Inside each breaker pole, a rod of cast resin moves the interrupter's copper stem. I need the metal end that ties resin to stem: three per panel, 1500 a year.

Measure downward from the stem's end face. The stem has an M12 thread 22 deep. Between it and your part goes a shim, 12 inside, 18 outside and nominally 1 thick, chosen at test to set the contacts. The resin's end face is at 4, and its core is 32 in diameter. The rod's earthed lower end, also buried in the resin, begins at 64. Your part is live at 12 kV and must stand a 75 kV impulse to that end through the resin.

Closing pushes on it with 2.0 kN. Opening pulls it with an estimated 20 kN, in a short jerk, thousands of times. The resin is poured round it hot, and nothing may rely on adhesion alone against that pull. The joint is tightened by turning the rod, so the torque too passes from the resin to your part.

The stud needs a strong thread at one end and a shape that resin can hold at the other. It is turned from C45 bar and zinc plated.

The buried body is 20 in diameter, which leaves 6 mm of resin round it in the core. A waist of 12, 9 long, fills with resin right under the end face. Its lower shoulder offers (20² - 12²) × π/4 = 201 mm² against the pull: 100 MPa on the resin, to be tested.

Against turning, a round body and waist would have nothing but adhesion: the stud could slip in the resin as the joint is tightened, or work loose later. So the body has a straight knurl of pitch 1.6 from 15 to 27, which leaves the shoulder whole and the rounded end smooth. It is rolled, because a cut knurl would have to start from an open edge. The band is first turned to 19, and the crests rise to 19.8, just inside the body's outline. A torque of 40 N m then puts 40,000 / (π × 19.8 × 12 × 9.9) = 5.4 MPa of shear on the resin.

The body ends at 33, so 31 of resin remain to the earthed end: 75 / 31 = 2.4 kV/mm on average. The stud's edge there is rounded 4, because a sharp one would concentrate the field.

Above the resin a collar 3 high gives the shim a full steel seat. The M12 end is 18 long and enters the stem by 17, short of the hole's bottom, so the joint tightens on the shim. A relief groove 3.5 long lets the thread run out, and leaves 14.5 of thread; the groove is the weakest section, with 71.6 mm², and 20 kN puts 279 MPa on it.

The part in FreeCAD (millimetres):

```python
"""Pull rod stud."""

import math

import FreeCAD as App
import Part
from FreeCAD import Vector

PITCH = {4: 0.7, 5: 0.8, 6: 1, 8: 1.25, 10: 1.5, 12: 1.75}
STEM_BOTTOM = 1085
WIPE_SHIM = (12, 18, 1)


def stud_profile(d, seat, tip):
    """The profile of a threaded end, from the axis at its chamfered tip to its shoulder."""
    pitch = PITCH[d]
    root, neck = d / 2 - 0.7 * pitch, seat + 2 * pitch
    return [(0, tip), (root, tip), (d / 2, tip - 0.7 * pitch), (d / 2, neck), (root, neck), (root, seat)]


def around_knurl(bottom, length):
    """The room round the straight knurl, out past the body. Its 37 ridges have pitch 1.6 on the band of 19 from which they are rolled."""
    ridges, crest, root = 37, 9.9, 9.1
    corners = []
    for k in range(2 * ridges):
        radius, angle = (crest, root)[k % 2], math.pi * k / ridges
        corners.append(Vector(radius * math.cos(angle), radius * math.sin(angle), bottom))
    knurl = Part.Face(Part.makePolygon(corners + corners[:1])).extrude(Vector(0, 0, length))
    return Part.makeCylinder(11, length, Vector(0, 0, bottom)).cut(knurl)


def pull_rod_stud():
    """z runs upward, and the stem's end face lies at STEM_BOTTOM. The shim between stem and collar has its nominal thickness here."""
    z = STEM_BOTTOM - WIPE_SHIM[2]
    bottom, radius, fillet = z - 32, 10, 4
    profile = [(radius, bottom + fillet), (10, z - 12), (6, z - 12), (6, z - 3), (10, z - 3), (10, z),
               *stud_profile(12, z, z + 18)[::-1], (0, bottom), (radius - fillet, bottom)]
    points = [Vector(r, 0, level) for r, level in profile]
    reach = fillet * math.sqrt(0.5)
    crown = Vector(radius - fillet + reach, 0, bottom + fillet - reach)
    corner = Part.Arc(points[-1], crown, points[0]).toShape()
    section = Part.Face(Part.Wire(Part.makePolygon(points).Edges + [corner]))
    stud = section.revolve(Vector(0, 0, 0), Vector(0, 0, 1), 360)
    return stud.cut(around_knurl(z - 26, 12)).Solids[0]


result = pull_rod_stud()
Part.show(result)
```
